We need a fixed thread for the screw that ties a gym's top beam to the folded steel saddle on its middle post. No spanner can reach it from below.

Take the saddle's underside as z = 0, up positive.
- The saddle is 3 mm sheet with a 16.4 mm hole.
- The beam's lower wall lies on it, from z = 3 to 5, with a 21 mm hole on the same axis. The beam is hollow above that.
- An M10 screw comes down through the beam. Its tip stops at z = 0.
- A hook swings underneath, so nothing may hang below z = -5.

The screw is drawn snug, to 5 kN at most. The part is joined permanently to the saddle before painting. Dry indoor use. 3,000 a year.

The screw pulls upward, so the nut should bear against the saddle from below and not rely on its weld. I turn it from S235 bright bar, which welds well, as a 16 mm body with a 25 mm flange.

The flange is 3 mm thick, which keeps it inside the 5 mm allowed above the hook. It would have to shear round the body: π x 16 x 3 = 151 mm². At about 136 MPa that is 20 kN, four times the screw's pull.

The body rises 15 mm through the saddle and into the beam. With the screw's tip at z = 0, 15 of the nut's 18 mm of thread are engaged, one and a half diameters. A 1 mm chamfer at the top leads it into the hole. The thread is tapped after welding, so heat can't distort it, and masked from the paint.

The model, in OpenSCAD:

```openscad
// Saddle nut.

$fn = 96;

THIN = 3;
M10 = 10;
// the saddle's weld nut
NUT_D = 16;
NUT_L = 15;
NUT_FLANGE = 25;

bore = M10 / 2;
r = NUT_D / 2;
flange = NUT_FLANGE / 2;
chamfer = 1;

rotate_extrude()
    polygon([
        [bore, -THIN],
        [flange, -THIN],
        [flange, 0],
        [r, 0],
        [r, NUT_L - chamfer],
        [r - chamfer, NUT_L],
        [bore, NUT_L]
    ]);
```
